- Turns a release shaft when the operator presses the open button.
- Datum: shaft axis. Z toward the button's axis, Y in the direction of the push.
- Shaft: 10 mm, with a 2 mm cross hole that lies along Y at rest and takes a 2 × 16 mm spring pin; the paddle must turn with it.
- Button stem: 8 mm across with a flat end, its axis at Z 20. At rest its end stands at Y −7, and it moves 8.5.
- The shaft must turn at least 15° and at most 24°.
- At rest the paddle lies against the stem with almost no gap.
- A return spring with a 0.8 mm wire hook pulls toward +Z with up to 11 N, at Y 16, Z 0.
- Push up to 50 N.
- Indoors, lightly greased; 10,000 operations.
- One in each switch, 2000 a year.

The angle decides the length. With the tip's centre 22.5 mm from the axis, 8.5 mm of button travel turns the shaft about 21.5°, inside the 15° to 24° allowed. The tip is a round of 3 mm radius and stands 0.1 mm from the stem at rest.

A straight blade would fail near the end of the push: turned by 21°, its flank would meet the stem's inner edge before the tip does. The blade therefore first rises straight from the hub and then leans toward the button, so only the tip touches.

It is a laser-cut plate of S235, 5 mm thick and zinc plated. Where the blade leaves the hub it is nearly 7 mm wide, and 50 N × 14 mm gives about 18 MPa.

An ear on the side away from the button has a 3 mm hole for the spring's hook. The hub is 16 across, with a 2 mm cross hole for a pin through the shaft. Bore, ear and cross hole are made in one jig, which keeps the blade's angle true.

The model, in OpenSCAD:

```openscad
// Paddle. Crooked, so that only its tip meets the open button.

$fn = 96;

LEVER_T = 5;
RELEASE_D = 10;
PADDLE = 22.5 * [cos(100), sin(100)];
PADDLE_EAR = 16;
EAR_R = 3.5;
PEG_D = 3;
CROSS_PIN_D = 2;
CROSS_PIN_L = 16;

eps = 0.1;

module disc(place, diameter) {
    translate(place) circle(d = diameter);
}

// An arm whose sides are tangent to two rounds (place, radius).
module link(a, b) {
    hull() {
        disc(a[0], 2 * a[1]);
        disc(b[0], 2 * b[1]);
    }
}

// Rounds the inner corners.
module eased(root) {
    offset(r = -root) offset(delta = root) children();
}

// Extrudes the side view (y, z) about the middle plane.
module along_x(length) {
    rotate([90, 0, 90]) linear_extrude(length, center = true) children();
}

// Pinned on a release shaft, about its middle plane: the return spring hooks into the ear,
// and the blade runs through these places to a round tip.
module release_arm(blade) {
    rounds = [[[0, 0], 4], for (place = blade) [place, 3]];

    difference() {
        along_x(LEVER_T) eased(2) {
            disc([0, 0], 16);
            link([[0, 0], 4], [[PADDLE_EAR, 0], EAR_R]);
            for (k = [1 : len(rounds) - 1])
                link(rounds[k - 1], rounds[k]);
        }

        along_x(LEVER_T + 2 * eps) {
            disc([0, 0], RELEASE_D);
            disc([PADDLE_EAR, 0], PEG_D);
        }

        // Cross pin, blind in the ear
        translate([0, -9, 0])
            rotate([-90, 0, 0])
                cylinder(d = CROSS_PIN_D, h = 9 + CROSS_PIN_L / 2 + 2);
    }
}

release_arm([[0.5, 13], PADDLE]);
```
